The upper and lower skins of a drone's right wing, each 0.6 mm of formed plastic, meet edge to edge at the nose, and something inside must back that seam and keep the nose straight between ribs up to 114 mm apart. The wing has a NACA 2412 section with a straight trailing edge and a chord of 390 mm at the aircraft's centre plane and 195 mm at 900 mm out; the body ends about 138 mm out, the tip piece starts at 895 mm, and the ribs' noses can be cut back to suit. Air presses on it with 550 Pa in a dive, people grab it, the sun heats it to 70 °C, and we build 60 right wings a year.

Two 0.6 mm edges can't be butt-glued, so each skin needs a surface to lap on. A solid strip that fills the nose gives both of them one, and acts as a small beam from rib to rib.

Spruce is light and stiff along its grain, takes glue well and doesn't soften in the sun. The strip is 770 mm long and about 5 mm deep, and tapers from roughly 13 mm high at the root to 9 mm at the tip. That is about 28 cm³, or 13 g.

The front follows the inside of the skins with 0.1 mm left for glue, so it changes along the whole length and has to be routed. The back is one flat plane, which lets the strip lie on the router's table while the nose is cut, and gives the ribs a straight line to stop at. It runs from 140 to 893 mm out, clear of the tip piece.

The part in CadQuery (millimetres):

```python
"""Right wing leading edge.

The origin is on the chord line at the root end of the flat back, 140 mm out from the aircraft's centre plane.
x runs outboard along the back, y down and z forward.
"""

import math
import cadquery as cq

WING_SKIN = 0.6
GLUE = 0.1
TRAILING_GAP = 0.15  # half the glue line in a trailing edge
UPPER, LOWER = 1, -1


class Panel:
    """A wing, canard or fin. In its own frame x runs forward from the trailing edge, y outboard and z across the thickness."""

    def __init__(self, rows, skin, sweep):
        self.rows = rows  # span, chord, thickness and camber of four-digit NACA sections
        self.skin = skin
        self.sweep = sweep  # of the leading edge


WING = Panel(((0, 390, 0.12, 0.02), (900, 195, 0.12, 0.02)), WING_SKIN, 12)
EDGE_DEPTH, EDGE_SPANS = 5, {WING: (140, 893)}  # spruce strips back the skins' seam at the leading edge
OVERRUN = 30


def foil(panel, row, side, depth, count):
    """Points of one side of a row, from the leading to the trailing edge, depth under the surface."""
    _, chord, thickness, camber = row

    def point(u):
        half = 5 * thickness * (0.2969 * math.sqrt(u) - 0.126 * u - 0.3516 * u**2 + 0.2843 * u**3 - 0.1036 * u**4)
        mean = camber / 0.16 * (0.8 * u - u * u) if u < 0.4 else camber / 0.36 * (0.2 + 0.8 * u - u * u)
        return chord * (1 - u), chord * (mean + side * half) + side * (panel.skin + TRAILING_GAP) * u

    points = []
    for u in [(k / count) ** 2 for k in range(count + 1)]:
        (x, z), (x0, z0), (x1, z1) = point(u), point(max(u - 1e-8, 0)), point(min(u + 1e-8, 1))
        stretch = (1 - u) / math.cos(math.radians(panel.sweep))  # a swept skin is thicker along the chord
        inward = (z0 - z1) * side * stretch, (x1 - x0) * side * bool(u)
        step = depth / math.hypot(*inward)
        points.append((x + step * inward[0] * stretch, z + step * inward[1]))
    return points


def aerofoil(panel, span, side, depth=0, count=16):
    """One side of the section at any span, blended from the rows."""
    weights = [math.prod((span - other[0]) / (row[0] - other[0]) for other in panel.rows if other != row) for row in panel.rows]
    columns = zip(*(foil(panel, row, side, depth, count) for row in panel.rows))
    return [tuple(sum(w * p[i] for w, p in zip(weights, column)) for i in (0, 1)) for column in columns]


def chord(panel, span, depth=0):
    return aerofoil(panel, span, UPPER, depth)[0][0]


def section_wire(panel, span, depth=0):
    upper, lower = (aerofoil(panel, span, side, depth) for side in (UPPER, LOWER))
    parameters = list(range(len(upper)))
    return (
        cq.Workplane("XZ", origin=(0, span, 0))
        .spline(upper, parameters=parameters)
        .lineTo(*lower[-1])
        .spline(lower[::-1], parameters=parameters)
        .close()
        .val()
    )


def edge_back(panel):
    """The flat back of a left leading-edge strip, with x along it and z forward, and the strip's length."""
    inner, outer = (cq.Vector(chord(panel, span, panel.skin) - EDGE_DEPTH, span, 0) for span in EDGE_SPANS[panel])
    along = outer - inner
    return cq.Plane(inner, along, along.cross(cq.Vector(0, 0, 1))), along.Length


def leading_edge(panel):
    """Fills the nose inside both skins; each skin laps on it."""
    (back, length), (inner, outer) = edge_back(panel), EDGE_SPANS[panel]
    sections = [
        section_wire(panel, span, panel.skin + GLUE).moved(back.location.inverse)
        for span in (inner - EDGE_DEPTH, outer + EDGE_DEPTH)
    ]
    return cq.Workplane(obj=cq.Solid.makeLoft(sections)).intersect(
        cq.Workplane().box(length, OVERRUN, OVERRUN, centered=(False, True, False))
    )


result = leading_edge(WING).mirror("XZ")
```
